- Closes the motor end of a linear axis and holds the screw's thrust bearing. Datum: screw axis and the profile's end face, x positive towards the motor.
- Profile: 32 mm square, underside at −19.5. M3 threads at y ±13, z −11.5 and +8.5. The channel inside is 21 mm wide, from z −15.5 to 8.6. The true screw axis may lie 0.1 mm off this pattern, and the bearing must follow it.
- Bearing 6 × 17 × 9 mm from x = 2, secured by an M18 × 0.75 ring that ends at x = 17.
- Screw 8 mm in diameter passes inwards.
- Ring buffer, 14 mm outside and 4 mm long, stops the nut at x = −9.5.
- Coupling housing seats at x = 10.5 with a 25 mm bore 9 mm deep. Four flat-point M3 set screws act 4.7 mm from that face, and a 2 mm pin sits at y −7.5, z −12.7.
- Sealing strip, top at z 10.9, is clamped over the profile's 10 mm slot by a plate 20 mm wide and 1.5 mm high.
- Thrust up to 250 N, motor stalled. Indoors. 3,000 a year.

The shape combines plate, boss, collar and tongue, so it is die-cast in A380. The face, collar, bearing seat and ring thread are then turned in one chucking, which keeps the motor in line with the screw.

To let the bearing follow the screw, the four M3 holes are 3.6 mm wide and there are no dowels. Tightened to 1.2 N·m, the screws clamp with about 8,000 N, far above the thrust of 250 N, and friction holds the cover sideways. Their heads sit in pockets 3.5 mm deep and stay 0.5 mm below the housing's face.

The collar is 8 mm long. Its V-groove has its middle 4.3 mm from the face, so set screws at 4.7 mm press on the outer flank and draw the housing in. Between groove and ring thread 1.8 mm of wall remains.

A 17 mm boss reaches 7.5 mm into the profile and holds the buffer in a pocket 2 mm deep. A tongue above the strip carries two M3 clamp screws. An anvil in the slot takes their force, which spares the profile's lips.

CAD program (CadQuery, mm):

```python
"""Drive cover."""

import math
import cadquery as cq

STOCK = 0.4  # machining stock on the die castings
LEAD_IN, CAST_RADIUS = 0.3, 0.6
PLUS_X = (1, 0, 0)
MINUS_X = (-1, 0, 0)
WIDTH = 32
BOTTOM = -19.5
STRIP_SEAT = 10.8
PORT_Y = 13
PORT_Z = (-11.5, 8.5)
PORTS = [(side * PORT_Y, z) for z in PORT_Z for side in (-1, 1)]
DRIVE_COVER = 10.5
COVER_TOP = 14.5
COVER_DRAFT = 1.5
TONGUE_WIDTH, TONGUE_REACH, TONGUE_Z, TONGUE_ARC = 22, 5, (12.7, 15.5), (0.6, 3.2)
CLAMP_SCREWS = [(-2.3, y) for y in (-4.5, 4.5)]
DRIVE_POCKET = (6.2, 3.5)
COVER_HOLE = 3.6  # the cover floats 0.3 on its screws, so that the ball nut centres its bearing before they are tightened
DRIVE_SEAT = DRIVE_COVER - DRIVE_POCKET[1]
BOSS_D = 17
DRIVE_BOSS = 7.5
BUFFER_D = 14
BUFFER_SUNK = 2
FIXED_BEARING, FIXED_BEARING_X = (6, 17, 9), 2  # double row 30/6
SHOULDER_BORE = 10.6
COLLAR_D, COLLAR_LENGTH = 25, 8
VEE_X, VEE_DEPTH, VEE_FLOOR = 4.3, 1.7, 1.6  # groove for the housing's set screws
RING_THREAD = 18
RING_PITCH = 0.75
RING_TAP, RING_TAP_BORE = 5.7, 7  # depths in the collar
PIN_D = 2
PIN_SUNK = 3.5
PIN_AT = (-7.5, -12.7)
ANVIL_WIDTH, ANVIL_FOOT = 9.2, 6.8  # stands in the slot, so that the clamp screws (0.2 N m) spare the lips


def tan(degrees):
    return math.tan(math.radians(degrees))


def rounded(width, height, radius):
    return cq.Sketch().rect(width, height).vertices().fillet(radius)


def turn(points, at=(0, 0, 0)):
    """Revolves a half section, given as (distance along X, diameter)."""
    return (
        cq.Workplane("XY", origin=at)
        .polyline([(x, d / 2) for x, d in points])
        .close()
        .revolve(360, (0, 0, 0), (1, 0, 0))
    )


def post(at, along, d, length, draft):
    """A boss or cored hole that narrows by its draft."""
    return cq.Solid.makeCone(d / 2, d / 2 - length * tan(draft), length, cq.Vector(*at), cq.Vector(*along))


def cover_plate(thick):
    """The plate, and the tongue over the strip."""
    plate = (
        cq.Workplane("YZ", origin=(0, 0, (BOTTOM + COVER_TOP) / 2))
        .placeSketch(rounded(WIDTH, COVER_TOP - BOTTOM, 1.8))
        .extrude(thick, taper=COVER_DRAFT)
        .faces(">X")
        .edges()
        .fillet(1.2)
    )
    half = TONGUE_WIDTH / 2 + 0.1
    plan = (
        cq.Workplane("XY")
        .moveTo(TONGUE_ARC[0], half)
        .lineTo(-TONGUE_REACH, half)
        .lineTo(-TONGUE_REACH, -half)
        .lineTo(TONGUE_ARC[0], -half)
        .threePointArc((TONGUE_ARC[1], 0), (TONGUE_ARC[0], half))
        .close()
        .extrude(20)
        .edges("|Z and <X")
        .fillet(2.5)
    )
    tongue = (
        cq.Workplane("YZ", origin=(0, 0, sum(TONGUE_Z) / 2))
        .rect(TONGUE_WIDTH, TONGUE_Z[1] - TONGUE_Z[0])
        .extrude(TONGUE_REACH + 1, both=True, taper=COVER_DRAFT)
        .intersect(plan)
    )
    return plate.union(tongue)


def collar_contour():
    """The turned outside of the drive cover, from the collar's end to the face."""
    face, end, d = DRIVE_COVER, DRIVE_COVER + COLLAR_LENGTH, COLLAR_D - 0.04
    vee, root, floor = DRIVE_COVER + VEE_X, COLLAR_D - 2 * VEE_DEPTH, VEE_FLOOR / 2
    return [(end, d - 2 * LEAD_IN), (end - LEAD_IN, d), (vee + floor + VEE_DEPTH, d), (vee + floor, root), (vee - floor, root), (vee - floor - VEE_DEPTH, d), (face, d)]


end, seat, core = DRIVE_COVER + COLLAR_LENGTH, FIXED_BEARING[1], RING_THREAD - RING_PITCH

# Plate with the boss, its foot rounded
foot = BOSS_D / 2 + 0.2
cover = (
    cover_plate(DRIVE_COVER + STOCK)
    .union(post((0, 0, 0), MINUS_X, BOSS_D, DRIVE_BOSS, COVER_DRAFT))
    .edges(cq.selectors.BoxSelector((-0.1, -foot, -foot), (0.1, foot, foot), boundingbox=True))
    .fillet(CAST_RADIUS)
)

# Strip anvil
cover = cover.union(
    cq.Workplane("ZY", origin=(0, 0, (ANVIL_FOOT + STRIP_SEAT) / 2))
    .rect(STRIP_SEAT - ANVIL_FOOT, ANVIL_WIDTH)
    .extrude(TONGUE_REACH, taper=0.5)
)

# Machined face and collar
cover = cover.cut(cq.Workplane("YZ", origin=(DRIVE_COVER, 0, 0)).rect(60, 60).extrude(COLLAR_LENGTH))
cover = cover.union(turn([(DRIVE_COVER, 0), (end, 0), *collar_contour()]))

# Four cored holes, each under a pocket for the head that opens to the side
for y, z in PORTS:
    pocket = (
        cq.Workplane("YZ", origin=(DRIVE_SEAT, y + math.copysign(3, y), z))
        .slot2D(6 + DRIVE_POCKET[0], DRIVE_POCKET[0])
        .extrude(end - DRIVE_SEAT, taper=-1.5)
    )
    cover = cover.cut(pocket).cut(post((DRIVE_SEAT, y, z), MINUS_X, COVER_HOLE, DRIVE_SEAT, -2))

# Buffer recess and shoulder bore
cover = cover.cut(post((-DRIVE_BOSS, 0, 0), PLUS_X, BUFFER_D + 0.1, BUFFER_SUNK, 3))
cover = cover.cut(post((FIXED_BEARING_X + STOCK, 0, 0), MINUS_X, SHOULDER_BORE, DRIVE_BOSS + 1, 2.5))

# Pockets that keep the walls even
for y, z, width, height in [(-12.2, -1.5, 3.6, 11), (12.2, -1.5, 3.6, 11), (0, -14.5, 10, 5)]:
    cover = cover.cut(
        cq.Workplane("YZ", origin=(0, y, z))
        .placeSketch(rounded(width, height, 1.2))
        .extrude(DRIVE_COVER - 3.5, taper=3)
        .faces(">X")
        .edges()
        .fillet(0.6)
    )

# Bearing seat and ring thread
cover = cover.cut(
    turn([(end, 0), (end, RING_THREAD), (end - RING_TAP, RING_THREAD), (end - RING_TAP, core), (end - RING_TAP_BORE, core),
          (end - RING_TAP_BORE - LEAD_IN, seat), (FIXED_BEARING_X, seat), (FIXED_BEARING_X, 0)])
)

# Pin hole
pin, depth = PIN_D - 0.02, PIN_SUNK + 0.5
cover = cover.cut(turn([(1, 0), (1, pin), (-depth, pin), (-depth - pin / 2 / tan(59), 0)], (DRIVE_COVER, *PIN_AT)))

# Clamp screw threads
cover = cover.cut(
    cq.Workplane("XY", origin=(0, 0, TONGUE_Z[0]))
    .pushPoints(CLAMP_SCREWS)
    .circle(3 / 2)
    .extrude(TONGUE_Z[1] - TONGUE_Z[0] + 1)
)

result = cover
```
